Job: close the front of an electric cylinder, guide its 30 mm rod and pass the thrust to the mounting flange. Heights run forwards from the barrel's front face.

- Barrel: 63 mm square, socket 53 mm, 8.5 mm deep; M6 threads on a 46.5 mm square; O-ring 49.5 x 2.
- Rod bush: 30 x 34 x 20 mm, pressed in.
- Rod wiper: 38 mm outside, 4 mm wide; its lip needs a 35 mm opening, 1.5 mm long, ahead of it.
- Rubber buffer: 34 x 42 x 5 mm, its struck face at -2 mm. The piston's collar, 43 mm across, comes in from behind to strike it. Four lugs reach 45.6 mm and spring into a groove. It must not load the bush.
- Flange: 12 mm thick, with a 42 mm hole and eight M4 screws on a 56 mm circle, the first 22.5° from the middle of a side. It lies flat on this cover.
- The machine's 42 mm hole is to be located 3 mm deep, beyond the flange.
- Load 4.5 kN both ways. Dust outside. 500 a year.

Rod, barrel and machine must share one axis, so this is a turned part: 6061 square bar, with bush seat and spigot cut in one chucking. The boss faces the other way: it is turned in a second chucking, clocked true to the spigot. The 63 mm square and the holes are milled last.

One boss of 42 mm does three jobs. It centres the flange and stands 3 mm beyond it into the machine's hole. It also houses the wiper, with 2 mm of wall round the groove.

The plate is 16 mm thick. The M6 heads sink 6.5 mm, so the flange lies flat, and 9.5 mm stays under them. The M4 threads are 10 mm deep and blind. At 4.5 kN each M4 takes 563 N.

The buffer lies on a shoulder at 3 mm. The bush starts at 3.5 mm, so a blow goes into the cover and not into the bush. A groove of 46 mm holds the buffer's lugs. The spigot carries the O-ring and is 8 mm long, short of the socket's floor.

The part in FreeCAD (millimetres):

```python
"""Front cover."""

import math
import FreeCAD as App
import Part
from FreeCAD import Vector

EDGE = 0.5
LEAD_IN = 1  # where the buffer is pushed in
SLIP = 0.04
PITCH = {4: 0.7, 5: 0.8, 6: 1, 10: 1.5}
CLEAR = {4: 4.5, 5: 5.5, 6: 6.6}
COUNTERBORE = {4: 7.5, 5: 9, 6: 11}
RUN_OUT = 3  # pitches of drilled hole under a blind thread
ROD_BUSH = (30, 34, 20)  # ISO 3547, lined with PTFE: it runs dry
SINK_M6 = 6.5
TAP_DEPTH = 10  # blind M4 threads
FRAME = 63
FRAME_R = 3
TIE_PITCH = 46.5
SPIGOT_D = 53
SPIGOT_L = 8
GLAND_D, GLAND_W, GLAND_AT = 49.8, 2.7, 2.5  # O-ring groove, from the cover's face
BLANK_D = 92  # round the corners of the square pieces
BUFFER_T = 5
STOP_MOUTH, STOP_GROOVE_D, STOP_GROOVE_W = 44, 46, BUFFER_T + 0.3
COVER_H, BOSS_D, BOSS_PROUD = 16, 42, 3
FLANGE_T = 12
FLANGE_SCREWS, FLANGE_SCREW_CIRCLE = 8, 56
BOSS_TOP = COVER_H + FLANGE_T + BOSS_PROUD
BUFFER_SEAT, BUSH_SET_BACK = 3, 0.5  # the front buffer bears on the cover, clear of the bush
BUSH_Z = BUFFER_SEAT + BUSH_SET_BACK
BUSH_TOP = BUSH_Z + ROD_BUSH[2]
WIPER_LIP_D = 35
WIPER_D, WIPER_W, WIPER_LIP = 38, 4, 1.5  # its groove
WIPER_Z = BOSS_TOP - WIPER_LIP - WIPER_W
ROD_D = 30
COVER_OUT = [(SPIGOT_D - SLIP, -SPIGOT_L, EDGE), (SPIGOT_D - SLIP, 0), (BLANK_D, 0), (BLANK_D, COVER_H), (BOSS_D - SLIP, COVER_H), (BOSS_D - SLIP, BOSS_TOP, EDGE)]
COVER_IN = [(STOP_MOUTH, -SPIGOT_L, LEAD_IN), (STOP_MOUTH, BUFFER_SEAT), (ROD_BUSH[1], BUFFER_SEAT, EDGE), (ROD_BUSH[1], BUSH_TOP), (ROD_D + 1, BUSH_TOP),
            (ROD_D + 1, WIPER_Z), (WIPER_LIP_D, WIPER_Z), (WIPER_LIP_D, BOSS_TOP, EDGE)]


def on_circle(diameter, count, first=0):
    turns = [math.radians(first + 360 * k / count) for k in range(count)]
    return [(diameter / 2 * math.cos(a), diameter / 2 * math.sin(a)) for a in turns]


def on_grid(across, along, nx=2, ny=2, y=0):
    return [((i - (nx - 1) / 2) * across, y + (j - (ny - 1) / 2) * along) for i in range(nx) for j in range(ny)]


BARREL_HOLES = on_grid(TIE_PITCH, TIE_PITCH)
FLANGE_HOLES = on_circle(FLANGE_SCREW_CIRCLE, FLANGE_SCREWS, 180 / FLANGE_SCREWS)


def half_section(outside, inside):
    """The face that a turned piece is revolved from."""
    corners = outside + inside[::-1]
    sharp = [Vector(d / 2, 0, z) for d, z, *_ in corners]
    points = []
    for i, (d, z, *size) in enumerate(corners):
        p = sharp[i]
        if size:
            for q in (sharp[i - 1], sharp[(i + 1) % len(sharp)]):
                points.append(p + (q - p).normalize() * size[0])
        else:
            points.append(p)
    return Part.Face(Part.makePolygon(points + points[:1]))


def groove(d0, d1, z, width):
    """The ring to cut for a square groove between two diameters."""
    base = Vector(0, 0, z)
    return Part.makeCylinder(max(d0, d1) / 2, width, base).cut(Part.makeCylinder(min(d0, d1) / 2, width, base))


def drilled(points, z, d, depth):
    """Cylinders going down from that height."""
    return [Part.makeCylinder(d / 2, depth, Vector(x, y, z), Vector(0, 0, -1)) for x, y in points]


def tapped(points, z, d, depth):
    """A blind thread at each point, with the drilled hole under it."""
    return drilled(points, z, d, depth) + drilled(points, z, d - PITCH[d], depth + RUN_OUT * PITCH[d])


def outer_edges(part, z, inside_d):
    """The rim of the flat face at that height, outside the given diameter."""
    return [e for e in part.Edges
            if abs(e.CenterOfMass.z - z) < 1e-3 and math.hypot(e.CenterOfMass.x, e.CenterOfMass.y) > inside_d / 2]


cover = half_section(COVER_OUT, COVER_IN).revolve(Vector(0, 0, 0), Vector(0, 0, 1), 360)
frame = Part.makeBox(FRAME, FRAME, 2 * BOSS_TOP, Vector(-FRAME / 2, -FRAME / 2, -BOSS_TOP))
frame = frame.makeFillet(FRAME_R, [e for e in frame.Edges if e.BoundBox.ZLength > 1])
cover = cover.common(frame)
cover = cover.makeChamfer(EDGE, outer_edges(cover, 0, SPIGOT_D))

cover = cover.cut(groove(GLAND_D, SPIGOT_D, -GLAND_AT - GLAND_W, GLAND_W))
cover = cover.cut(groove(STOP_MOUTH, STOP_GROOVE_D, BUFFER_SEAT - STOP_GROOVE_W, STOP_GROOVE_W))
cover = cover.cut(groove(ROD_D + 1, WIPER_D, WIPER_Z, WIPER_W))

cover = cover.cut(drilled(BARREL_HOLES, COVER_H, CLEAR[6], COVER_H + 1))
cover = cover.cut(drilled(BARREL_HOLES, COVER_H, COUNTERBORE[6], SINK_M6))
cover = cover.cut(tapped(FLANGE_HOLES, COVER_H, 4, TAP_DEPTH))

result = cover.removeSplitter()
Part.show(result)
```
